A white toy robot with an ABS body wears a black triangle on its chest, pointing down. It is decoration only, but children will pick at it.

- It sits in a pocket. Measured from the middle of the top edge, the pocket's corners lie 19 mm to each side and 28 mm below.
- The corner radii are 5 mm at the top and 7 mm at the point. The pocket's walls stand 0.1 mm outside this outline.
- The pocket's floor is flat and lies 2.2 mm below the frame around it.
- The trim should stand visibly proud of the frame, by 2 mm at most, with no sharp edge.
- It must stay put without any visible fixing.
- There is no painting, so the colour comes with the material.
- Indoor use; 100,000 a year.

The trim has to stay in its pocket with nothing showing, so I give it a flat back that can be cemented over its whole area. Black ABS bonds well to the ABS chest and needs no paint.

The base follows the pocket's nominal outline, which leaves 0.1 mm all round. From there the piece swells to 3.4 mm, 1.2 mm above the frame. Its sides start steep and then curve over into a nearly flat top. The gap widens from 0.1 mm at the floor to between 0.7 and 1.1 mm at the pocket's mouth. A fingernail can enter it there, but meets only a smooth slope that narrows the gap below. That leaves no sharp edge above the frame for a fingernail.

It is injection moulded as a solid piece, in a two-plate mould parted at the flat back. Every section is smaller than the one beneath it, so it leaves the cavity without side cores.

The part in CadQuery (millimetres):

```python
"""Chest trim. It faces +y, with its flat back at y = 0 and up along +z; the middle of its top edge lies at x = 0, z = -20."""

import math
import cadquery as cq

TRIM = [(19, -20, 5), (0, -48, 7), (-19, -20, 5)]  # x, z and radius of each corner
CENTRE = cq.Vector(0, -29)  # the outline shrinks towards this point
SHRINK = 0.45
RISE = 3.4
FULL = 2.6  # 2 is an ellipse, 5 nearly square


def outline(scale, h, inset):
    """The closed wire at height h, scaled about CENTRE and moved inward by inset."""
    points = [CENTRE + (cq.Vector(u, v) - CENTRE) * scale for u, v, _ in TRIM]
    count = len(points)
    ways = [(points[(k + 1) % count] - points[k]).normalized() for k in range(count)]
    outward = [cq.Vector(-w.y, w.x) for w in ways]
    arcs = []
    for k, (_, _, radius) in enumerate(TRIM):
        before, after = outward[k - 1], outward[k]
        middle = points[k] - (before + after) * (radius * scale / (1 + before.dot(after)))
        r = radius * scale - inset
        arcs.append([middle + n * r for n in (before, (before + after).normalized(), after)])
    wire = cq.Workplane("XZ", origin=(0, h, 0)).moveTo(arcs[0][0].x, arcs[0][0].y)
    for k, (_, crest, end) in enumerate(arcs):
        start = arcs[(k + 1) % count][0]
        wire = wire.threePointArc(crest, end).lineTo(start.x, start.y)
    return wire.close().val()


# The swelling side, cut into ten steps of equal length
lean = SHRINK * max((cq.Vector(u, v) - CENTRE).Length for u, v, _ in TRIM)
curve = [(1 - math.cos(t) ** (2 / FULL), math.sin(t) ** (2 / FULL)) for t in (math.pi / 2 * (k / 400) ** 2 for k in range(393))]
run = [0]
for a, b in zip(curve, curve[1:]):
    run.append(run[-1] + math.hypot((b[0] - a[0]) * max(lean, RISE / 2), (b[1] - a[1]) * RISE))

wires = []
for k in range(11):
    share, high = curve[min(range(len(run)), key=lambda i: abs(run[i] - run[-1] * k / 10))]
    wires.append(outline(1 - SHRINK * share, high * RISE, high * RISE * math.tan(math.radians(1))))

result = cq.Workplane(obj=cq.Solid.makeLoft(wires))
```
